A model truck's middle axle is sprung on each side by a pack of three leaves, clamped at one end. This is the top and shortest leaf on the left.
- Pack: leaves 10 mm wide and 0.4 mm thick, about 0.55 N/mm together.
- Clamp: the leaf's end lies 2 mm from the seat's centre. An M3 screw passes 9 mm from that centre, and the seat ends at 15 mm.
- Leaf below: flat for 14 mm from its end, then curved down over a 30 mm arc, then straight for 14 mm.
- The arc is 31° when free and flattens to about 3° with the wheel 22 mm up. Draw the leaf as it sits at 17.4°, where the face it lies on has a radius of 99.4 mm.
- Outdoors, dry. One a year.

The bending moment is greatest at the clamp and falls towards the tip, so the top leaf only needs to back up the root. I end it 4 mm past the arc, 48 mm from its butt, while the leaf below runs 10 mm further. The pack thins out in steps.

Flattening from 31° to 3° over 30 mm changes the curvature by 0.0163 per mm. At 0.4 mm thick that is 205,000 × 0.2 × 0.0163 = 670 MPa if the bend spreads evenly. That calls for spring steel.

The blank is laser-cut from strip, 10 mm wide like its neighbours, and rolled to the free arc: 31° over 30 mm, an inside radius of about 56 mm. The drawn radius of 99.4 mm comes only under load, so the blank must not be rolled to it. The root stays flat for 14 mm, 1 mm beyond the seat's edge, so the clamp never presses on a curve. A 3.4 mm hole, 7 mm from the end, takes the screw.

The part in build123d (millimetres):

```python
"""Middle left short leaf, drawn as it sits under load, not as it is rolled.

x runs from the leaf's butt, 2 mm from the seat's centre, towards its tip; y points up from the underside
of the pack's lowest (main) leaf, so this leaf's root lies from y = 0.8 to 1.2.
"""

from functools import cache
from math import cos, radians, sin
from build123d import *

X, Y, Z = Vector(1, 0, 0), Vector(0, 1, 0), Vector(0, 0, 1)
SIDES = (1, -1)  # left, right
CUT = Mode.SUBTRACT
MIDDLE_X, AXLE_PITCH, TYRE_D = -4, 145, 118
AXLE_Z = TYRE_D / 2
LIFT_SHIFT = (4.3, -5.3, 11.3)
LIFT_TURN = (-7.4, -4, 0.7)
M3_CLEAR = 3.4
DECK_Z = 128
SHEET = 2
BAR = 8
CENTRE_X = MIDDLE_X + AXLE_PITCH / 2
RAIL_TOP = DECK_Z - SHEET
LEAF_SCREW = 9
PAD_Z = 39
LEAF_Y, LEAF_W, LEAF_T, LEAF_RUNS = 38, 10, {"front": 0.5, "middle": 0.4}, (23, 14, 4)  # the straight ends of the main, second and short leaf
LEAF_START, LEAF_ROOT, LEAF_ARC, LEAF_CURL, LEAF_TIP, LEAF_FREE = 2, 14, 30, (10, 42), 1.5, 31
LEAF_Z = RAIL_TOP - BAR - len(LEAF_RUNS) * LEAF_T["front"]


def at(origin, z=Z, x=None):
    """A place with its z along z and its x as near to x as it can be."""
    z = Vector(z).normalized()
    x = Vector(x) if x is not None else (X if abs(z.X) < 0.9 else Z)
    return Plane(origin=Vector(origin), x_dir=x - z * x.dot(z), z_dir=z).location


def barrel(d, a, b, mode=Mode.ADD):
    a, b = Vector(a), Vector(b)
    with Locations(at((a + b) / 2, b - a)):
        Cylinder(d / 2, (b - a).length, mode=mode)


AXLES = {name: Pos(MIDDLE_X + k * AXLE_PITCH, 0, AXLE_Z) for name, k in (("rear", -1), ("middle", 0), ("front", 1))}
AXLES["middle"] *= Pos(LIFT_SHIFT) * Rot(*LIFT_TURN)


def spot(place, *point):
    return (place * Pos(*point)).position


def way(place, direction):
    return spot(place, direction) - place.position


def leaf_line(axle, angle):
    """Along the underside of a main leaf that is bent down by angle: radius, start of the curl, and the curl's centre."""
    a, r = radians(angle), LEAF_ARC / radians(angle)
    start = Vector(LEAF_ROOT + r * sin(a), r * cos(a) - r) + Vector(cos(a), -sin(a)) * LEAF_RUNS[0]
    return r, start, start + Vector(sin(a), cos(a)) * (LEAF_CURL[0] + LEAF_T[axle])


def leaf_place(axle, side):
    ahead = 1 if axle == "front" else -1
    return at((CENTRE_X + ahead * LEAF_START, side * LEAF_Y, LEAF_Z), -ahead * Y, ahead * X)


def leaf_foot(axle, side, angle):
    """The point of the curl that is nearest to the axle's pad."""
    centre, up = leaf_line(axle, angle)[2], way(AXLES[axle], Z)
    down = Vector(up.X, 0, up.Z).normalized() * -(LEAF_CURL[0] + LEAF_T[axle])
    return min((spot(leaf_place(axle, side), centre.X, centre.Y, k * LEAF_W / 2) + down for k in SIDES), key=up.dot)


@cache
def leaf_angle(axle, side):
    """How far the leaf is bent down when its curl lies on the axle's pad."""
    low, high = 1, LEAF_FREE
    for _ in range(20):
        angle = (low + high) / 2
        gap = (leaf_foot(axle, side, angle) - spot(AXLES[axle], 0, 0, PAD_Z)).dot(way(AXLES[axle], Z))
        low, high = (angle, high) if gap > 0 else (low, angle)
    return round(low, 2)


axle = "middle"
side = 1
layer = 2

angle, t = leaf_angle(axle, side), LEAF_T[axle]
r, lift = leaf_line(axle, angle)[0], layer * t
faces = []
for h in (lift, lift + t):
    with BuildLine() as line:
        root = Line((0, h), (LEAF_ROOT, h))
        bow = JernArc(root @ 1, root % 1, r + h, -angle)
        run = Line(bow @ 1, bow @ 1 + bow % 1 * LEAF_RUNS[layer])
        if layer == 0:
            curl = JernArc(run @ 1, run % 1, LEAF_CURL[0] + t - h, LEAF_CURL[1])
            run = Line(curl @ 1, curl @ 1 + curl % 1 * LEAF_TIP)
    faces.append((line.line, root @ 0, run @ 1))
with BuildPart() as p:
    with BuildSketch():
        with BuildLine():
            add([f[0] for f in faces])
            Line(faces[0][1], faces[1][1])
            Line(faces[0][2], faces[1][2])
        make_face()
    extrude(amount=LEAF_W / 2, both=True)
    barrel(M3_CLEAR, (LEAF_SCREW - LEAF_START, -1, 0), (LEAF_SCREW - LEAF_START, 2, 0), CUT)

result = p.part
```
